Behind the front panel of a portable console sits an open-frame video monitor without fixing holes of its own. One part should hold it against the panel and also carry the control board behind it.

Take the screen's centre as datum, x across and y up. The monitor is 165 × 102 × 12 mm and weighs 0.21 kg. Its screen stands a further 1.5 mm forward into the panel's window, with 0.4 mm of play on each side, so the monitor can't slide along the panel while it is held against it. Four pillars with M3 threads stand 14 mm tall from the panel's back, at x ±79, y +61.5 and x ±63, y −61.5. Two foam pads, 10 × 80 × 3 mm, lie upright at x ±72 between monitor and this part. The control board is 110 × 70 mm with M3 holes at x ±51, y ±31, and needs air under its solder joints.

The console is carried about and set down hard. Technicians must get at the monitor with a screwdriver. 100 a year.

The pillars end 2 mm behind the monitor, so a flat plate across them squeezes the 3 mm pads to 2 mm. That holds the monitor with a springy grip and no hard contact on its back.

The plate is 5052 sheet, 1.5 mm thick, laser-cut and left flat. Its main field is 170 × 96 mm, wide enough to back both pads. The pillars stand outside the monitor's edge, so four round-ended ears, 12 mm wide, reach out to them, each with a 3.4 mm hole. Ears save a full plate 135 mm high and leave room for wiring between them.

For the board there are four 4.2 mm holes at its own hole pattern. They take pressed-in M3 standoffs, because 1.5 mm of sheet is too thin for a good thread, and these lift the board clear. Four screws free plate and board together, and the monitor lifts out.

The part in FreeCAD (millimetres):

```python
"""Monitor plate. Clamps the monitor to the panel and carries the control board

The origin is not the screen's centre, but lies 18.5 mm to the right of it and 135.5 mm below.
SCREEN_AT is that centre, and GUARD_SCREWS are the places of the four pillars.
"""

import math
import FreeCAD as App
import Part
from FreeCAD import Vector

M3_CLEAR = 3.4
SCREEN_AT = (-18.5, 135.5)
MONITOR_W = 165
MONITOR_H = 102
PLATE_T = 1.5
GUARD_SCREWS = [(SCREEN_AT[0] + side * x, z) for x, z in ((79, 197), (63, 74)) for side in (-1, 1)]
CONTROL_HOLES = (102, 62)
CLINCH_HOLE = 4.2
CONTROL_POSTS = [(sx * CONTROL_HOLES[0] / 2, sy * CONTROL_HOLES[1] / 2) for sx in (-1, 1) for sy in (-1, 1)]

width, height = MONITOR_W + 5, MONITOR_H - 6
plate = Part.makeBox(width, height, PLATE_T, Vector(SCREEN_AT[0] - width / 2, SCREEN_AT[1] - height / 2, 0))
plate = plate.makeFillet(3, [e for e in plate.Edges if abs(e.CenterOfMass.z - PLATE_T / 2) < 0.01])

# Tabs with a round end about each pillar, running 20 mm in towards the screen
tabs = []
for x, y in GUARD_SCREWS:
    inward = math.copysign(1, SCREEN_AT[1] - y)
    left, right = Vector(x - 6, y, 0), Vector(x + 6, y, 0)
    reach = Vector(0, 20 * inward, 0)
    end = Part.Arc(left, Vector(x, y - 6 * inward, 0), right).toShape()
    sides = Part.makePolygon([right, right + reach, left + reach, left])
    tabs.append(Part.Face(Part.Wire([end] + sides.Edges)).extrude(Vector(0, 0, PLATE_T)))
plate = plate.multiFuse(tabs).removeSplitter()

holes = [
    Part.makeCylinder(CLINCH_HOLE / 2, PLATE_T + 2, Vector(SCREEN_AT[0] + x, SCREEN_AT[1] + y, -1))
    for x, y in CONTROL_POSTS
]
holes += [Part.makeCylinder(M3_CLEAR / 2, PLATE_T + 2, Vector(x, y, -1)) for x, y in GUARD_SCREWS]

result = plate.cut(holes)
Part.show(result)
```
